- A whisker behind the rear, fixed edge of a small model aircraft tail, in the form of a static wick. It needs no path to earth.
- One is bonded flat on the plastic fin, where a strip of bare face 10 mm wide is left ahead of the edge.
- The other is bonded on top of the metal stabiliser, from 12 mm ahead of its edge.
- Each should stand out at least 30 mm behind the edge.
- People handle the tail, and it may brush the ground on landing, so the whisker mustn't prick or stay bent.
- Outdoors, -75 to +40 °C.
- Four a year.

Something this thin will be pushed aside often, so it should spring back: polycarbonate sheet, 0.75 mm thick. Milling gives foot, whisker and tip in one flat outline, and fine abrasive paper takes off the burrs. Radii of 1 mm where whisker meets foot leave no sharp corner for a crack to start from.

The foot is 8 x 4 mm. It fits the bare strip on the fin and gives the glue 32 mm². The whisker is 1 mm wide, and ends in a round tip 2 mm across, so there is no point to prick a finger. From foot to tip it measures 47 mm, and stands out some 34 to 38 mm behind the edges.

In spring steel the whisker would stay bent. It is free over 38 mm, and full-hard 301 strip yields at about 965 MPa, so at 0.76 mm thick the tip would spring back from only 2 x 965 x 38² / (3 x 193,000 x 0.76) = 6.3 mm across the thickness, and from 4.8 mm across the width. A hand or the ground pushes it further. At 2.4% strain, which polycarbonate bears repeatedly, the whisker's root may curve to a radius of 0.75 / (2 x 0.024) = 15.6 mm. That is too deep a bend for the formula above. On the large-deflection curve of a cantilever, 38 / 15.6 = 2.4 puts the tip 0.63 of its length aside, so it springs back from 0.63 x 38 = 24 mm. Across the width the radius is 20.8 mm, and the tip springs back from 0.52 x 38 = 20 mm.

The part in CadQuery (millimetres):

```python
"""Discharge wick."""

import cadquery as cq

WICK_LEN, WICK_W, WICK_T, WICK_FOOT, WICK_ROOT_R = 46, 1, 0.75, (8, 4), 1  # blunt polycarbonate whiskers with no earth lead

foot = cq.Workplane("XY").box(WICK_FOOT[0], WICK_FOOT[1], WICK_T, centered=(False, True, False))
whisker = cq.Workplane("XY").box(WICK_LEN, WICK_W, WICK_T, centered=(False, True, False))
tip = cq.Workplane("XY").center(WICK_LEN, 0).circle(WICK_W).extrude(WICK_T)

# Of the four upright edges at the foot's end, the middle two are the whisker's root
root = cq.selectors.BoxSelector(
    (WICK_FOOT[0] - 0.1, -WICK_W / 2 - 0.1, 0),
    (WICK_FOOT[0] + 0.1, WICK_W / 2 + 0.1, WICK_T),
)

result = foot.union(whisker).union(tip).edges("|Z").edges(root).fillet(WICK_ROOT_R)
```
